This piece closes the front of a 750 W servo motor and bolts it to a machine with an 80 mm square seat, a 70 H7 register 4 mm deep and four M6 cap screws on a 90 mm circle, entered from behind. Measured back from the mounting face, it carries a 40 x 12 mm ball bearing from 2 to 14 mm, with a 17 mm shaft and a 24 mm circlip turning ahead of it and a 61 mm clamping ring behind it on four M3 screws on a 51 mm circle; at 15 mm it meets a frame with a 72 mm bore, sealed by a 1.5 mm O-ring and drawn up by four M4 screws at x -18.2, y 35.2 mm, seen from the machine, and every quarter turn from there. The bearing brings 572 N across and 207 N along the shaft, the motor runs warm indoors, and 20,000 are needed a year.

The part joins a square plate, a bearing hub and two registers, so I die-cast it in A380 and turn the shaft hole and the faces that mate.

The plate is 8 mm thick. Behind it the body narrows to a 79 mm round between four flats, which lets the M6 heads pass. The bearing seat is 11.83 mm deep for a 12 mm bearing, so the outer ring stands 0.17 mm proud and the clamping ring grips it rather than the hub.

A recess in front and a pocket behind leave a 3 mm web round the hub, with four ribs and four screw bosses to stiffen it. This avoids a thick lump that would cast porous.

The rear spigot is 4.5 mm long. Its groove leaves 1.2 mm for the 1.5 mm cord, a squeeze of 20 %. The M4 threads are 9.8 mm deep and blind, so nothing leaks to the mounting face.

The part in build123d (millimetres):

```python
"""Front flange. Origin on the mounting face, z toward the machine: what lies behind the face has negative z."""

import math
from functools import cache
from build123d import *

SIDE = 80
FLAT = 46  # width of the four flats
WAIST = 79  # round between the flats; clears the heads of the mounting screws
EDGE_R, ROOT_R = 1.5, 3
LUG = (18.2, 35.2)  # long screws run in the lugs beside each flat
LEFT, RIGHT = -1, 1  # left lugs: the frame's M4 screws; right lugs: only cored
Z_PLATE = -8
Z_FRAME = -15
CORE = {3: 2.5, 4: 3.3}
POINT = math.tan(math.radians(31))  # a 118 degree drill point, as depth over radius
STOCK = 0.5  # machining stock
DRAFT = 1.5  # outside walls
LEAD = 0.5  # lead-in chamfers
FRONT_BORE = 72
SPIGOT_L, SPIGOT_PLAY, SPIGOT_WALL = 4.5, 0.04, 3
GLAND_W = 2
GLAND_DEPTH = 1.2
GLAND_AT = 1.1
CORNER_R = 6
PILOT_D, PILOT_H, PILOT_ID = 70, 3, 66.6
MOUNT_PCD, MOUNT_D = 90, 7
RECESS_DEPTH = 3.5
BOSS_D, BOSS_H = 50, 2.5
SHAFT_HOLE = 18
FLANGE_WEB, FLANGE_RIB_R, FLANGE_RIB = 3, 28.5, (11, 2.6)
LUG_CORE_D, LEAD_CORE_D, LUG_CORE_DEPTH = 4.6, 3.2, 9.5
SIDE_CORE, SIDE_CORE_D = (12.5, 37), 3.2
CAST_R = 0.6  # inside corners of the castings
BOLT_DRILL, BOLT_TAP = 11.5, 9.8  # depths
FRONT_BEARING = (17, 40, 12, 24.4)
Z_FRONT_BEARING = -14
NIP = 0.17  # the outer ring stands proud of its hub by more than its width and the seat's depth may stray
RETAINER_OD = 61
RETAINER_PCD = 51
RETAINER_DRILL, RETAINER_TAP = 8.2, 7.2  # depths
BOSS_R = 4
HANG = (Align.CENTER, Align.CENTER, Align.MAX)


def polar(radius, angle):
    return (radius * math.cos(math.radians(angle)), radius * math.sin(math.radians(angle)))


def lugs(hand):
    x, y = hand * LUG[0], LUG[1]
    return [(x, y), (-y, x), (-x, -y), (y, -x)]


def level(points, z):
    return [(x, y, z) for x, y in points]


def rounded_outline(points, plane=Plane.XY):
    """A closed outline; a third number rounds that corner."""
    with BuildSketch(plane) as sketch:
        Polygon(*[p[:2] for p in points], align=None)
        for u, v, radius in (p for p in points if len(p) == 3):
            fillet(sketch.vertices().sort_by_distance((u, v, 0))[0], radius)
    return sketch.sketch


def half_section(points):
    """Radii and heights, to revolve about z."""
    return rounded_outline(points, Plane.XZ)


def body_section(z=0.0):
    with BuildSketch(Plane.XY.offset(z)) as section:
        Circle(WAIST / 2)
        Rectangle(SIDE, FLAT)
        Rectangle(FLAT, SIDE)
        fillet(section.vertices().filter_by(lambda v: abs(math.hypot(v.X, v.Y) - WAIST / 2) < 0.01), ROOT_R)
        fillet(section.vertices().filter_by(lambda v: abs(abs(v.X) + abs(v.Y) - (SIDE + FLAT) / 2) < 0.01), EDGE_R)
    return section.sketch


def cast_foot(r, z, way):
    """Where a cast spigot of that radius rises from the face at z, with a fillet."""
    return [(r + CAST_R + 0.1, z - way * STOCK), (r + CAST_R + 0.1, z), (r, z, CAST_R)]


def spigot(bore, z, way):
    """A spigot's turned contour, from its tip to its root on the face at z."""
    r, tip = (bore - SPIGOT_PLAY) / 2, z + way * SPIGOT_L
    return [(r - 0.3, tip), (r, tip - way * LEAD), (r, z)]


def spigot_stock(bore, z, way):
    """All that the lathe takes off a spigot and the face round it."""
    contour = spigot(bore, z, way)
    tip, inside = contour[0][1], bore / 2 - SPIGOT_WALL - 2
    return half_section([(inside, tip), *contour, (SIDE, z), (SIDE, tip + way * 2), (inside, tip + way * 2)])


def gland(bore, z, way):
    root, a, b = bore / 2 - GLAND_DEPTH, z + way * GLAND_AT, z + way * (GLAND_AT + GLAND_W)
    return half_section([(root, a), (bore / 2, a), (bore / 2, b), (root, b)])


def bore_stock(contour):
    return half_section([(0, contour[0][1]), *contour, (0, contour[-1][1])])


def blind_tapped(size, tap, drill):
    """A tapped hole along +z, with the rest of its drilled hole."""
    r = CORE[size] / 2
    with BuildPart() as hole:
        revolve(half_section([(0, -1), (size / 2, -1), (size / 2, tap), (r, tap), (r, drill), (0, drill + r * POINT)]), Axis.Z)
    return hole.part


Z_FLANGE_HUB = Z_FRONT_BEARING + NIP
Z_FLANGE_SEAT = Z_FRONT_BEARING + FRONT_BEARING[2]
RETAINER_SCREWS = [polar(RETAINER_PCD / 2, 90 * k) for k in range(4)]
Z_FLANGE_POCKET = -RECESS_DEPTH - FLANGE_WEB
FLANGE_SEAT = [(FRONT_BEARING[1] / 2 + LEAD, Z_FLANGE_HUB), (FRONT_BEARING[1] / 2, Z_FLANGE_HUB + LEAD), (FRONT_BEARING[1] / 2, Z_FLANGE_SEAT), (16, Z_FLANGE_SEAT)]
FLANGE_MOUTH = [(SHAFT_HOLE / 2 + 1, BOSS_H), (SHAFT_HOLE / 2, BOSS_H - 1), (SHAFT_HOLE / 2, -1)]
FLANGE_PILOT = [(PILOT_D / 2 - 0.3, PILOT_H), (PILOT_D / 2, PILOT_H - 0.3), (PILOT_D / 2, 0)]


@cache
def flange_casting():
    tip, hub, inner = Z_FRAME - SPIGOT_L - STOCK, Z_FLANGE_HUB - STOCK, FRONT_BORE / 2 - SPIGOT_WALL
    seat, rim, boss = FRONT_BEARING[1] / 2 - STOCK, PILOT_ID / 2, BOSS_D / 2
    with BuildPart() as casting:
        with BuildSketch(Plane.XY.offset(Z_PLATE)):
            RectangleRounded(SIDE, SIDE, CORNER_R)
        extrude(amount=STOCK - Z_PLATE, taper=DRAFT)
        extrude(body_section(Z_PLATE), amount=Z_FRAME - STOCK - Z_PLATE, taper=DRAFT)
        revolve(half_section([(0, 0), *cast_foot(PILOT_D / 2 + STOCK + 0.2, STOCK, 1), (PILOT_D / 2 + STOCK, PILOT_H + STOCK), (0, PILOT_H + STOCK)]), Axis.Z)  # pilot
        revolve(half_section([(0, Z_FRAME), *cast_foot(FRONT_BORE / 2 + STOCK + 0.2, Z_FRAME - STOCK, -1), (FRONT_BORE / 2 + STOCK, tip), (0, tip)]), Axis.Z)  # spigot
        revolve(half_section([(0, BOSS_H), (boss - 0.2, BOSS_H, 2.5), (boss + 0.3, -RECESS_DEPTH, 1.5), (rim - 0.3, -RECESS_DEPTH, 1), (rim + 0.1, PILOT_H + 1), (0, PILOT_H + 1)]), Axis.Z, mode=Mode.SUBTRACT)  # front recess
        revolve(half_section([(0, hub), (boss - 0.8, hub), (boss - 0.4, Z_FLANGE_POCKET, 1.5), (inner - 0.4, Z_FLANGE_POCKET, 1), (inner, tip), (0, tip)]), Axis.Z, mode=Mode.SUBTRACT)  # room round the hub
        with BuildSketch(Plane.XY.offset(Z_FLANGE_POCKET + 0.5)):  # ribs
            with PolarLocations(FLANGE_RIB_R, 4, 45):
                Rectangle(*FLANGE_RIB)
        extrude(amount=Z_FLANGE_HUB + 1 - Z_FLANGE_POCKET - 0.5, taper=3)
        with BuildSketch(Plane.XY.offset(Z_FLANGE_POCKET + 0.5)):  # bosses for the retainer's screws
            with Locations(*RETAINER_SCREWS):
                Circle(BOSS_R)
        extrude(amount=hub - Z_FLANGE_POCKET - 0.5, taper=3)
        revolve(half_section([(0, 0), (16.7, 0, 0.8), (17, Z_FLANGE_SEAT - STOCK), (seat - 0.5, Z_FLANGE_SEAT - STOCK, 0.8), (seat, hub), (0, hub)]), Axis.Z, mode=Mode.SUBTRACT)  # bearing and circlip
        with BuildSketch(Plane.XY.offset(Z_FRAME - STOCK)):  # cores that thin the lugs
            with Locations(*lugs(RIGHT)):
                Circle(LUG_CORE_D / 2)
            with Locations(*lugs(LEFT)):
                Circle(LEAD_CORE_D / 2)
            with PolarLocations(0, 4), Locations((-SIDE_CORE[0], SIDE_CORE[1]), SIDE_CORE):
                Circle(SIDE_CORE_D / 2)
        extrude(amount=LUG_CORE_DEPTH, taper=DRAFT, mode=Mode.SUBTRACT)
        with BuildSketch(Plane.XY.offset(Z_PLATE)):
            with PolarLocations(MOUNT_PCD / 2, 4, 45):
                Circle(MOUNT_D / 2 - 0.7)
        extrude(amount=STOCK - Z_PLATE, taper=-2, mode=Mode.SUBTRACT)
    return casting.part


with BuildPart() as flange:
    add(flange_casting())
    revolve(spigot_stock(FRONT_BORE, Z_FRAME, -1), Axis.Z, mode=Mode.SUBTRACT)
    revolve(gland(FRONT_BORE, Z_FRAME, -1), Axis.Z, mode=Mode.SUBTRACT)
    with Locations((0, 0, Z_FLANGE_HUB)):
        Cylinder(RETAINER_OD / 2 + 1.5, SPIGOT_L + 3, align=HANG, mode=Mode.SUBTRACT)  # hub face
    revolve(bore_stock(FLANGE_SEAT), Axis.Z, mode=Mode.SUBTRACT)
    revolve(half_section([(30, PILOT_H), *FLANGE_PILOT, (SIDE, 0), (SIDE, PILOT_H + 2), (30, PILOT_H + 2)]), Axis.Z, mode=Mode.SUBTRACT)
    revolve(bore_stock(FLANGE_MOUTH), Axis.Z, mode=Mode.SUBTRACT)
    with PolarLocations(MOUNT_PCD / 2, 4, 45):
        Cylinder(MOUNT_D / 2, -Z_PLATE, align=HANG, mode=Mode.SUBTRACT)
    with Locations(*level(lugs(LEFT), Z_FRAME)):
        add(blind_tapped(4, BOLT_TAP, BOLT_DRILL), mode=Mode.SUBTRACT)
    with Locations(*level(RETAINER_SCREWS, Z_FLANGE_HUB)):
        add(blind_tapped(3, RETAINER_TAP, RETAINER_DRILL), mode=Mode.SUBTRACT)

result = flange.part
```
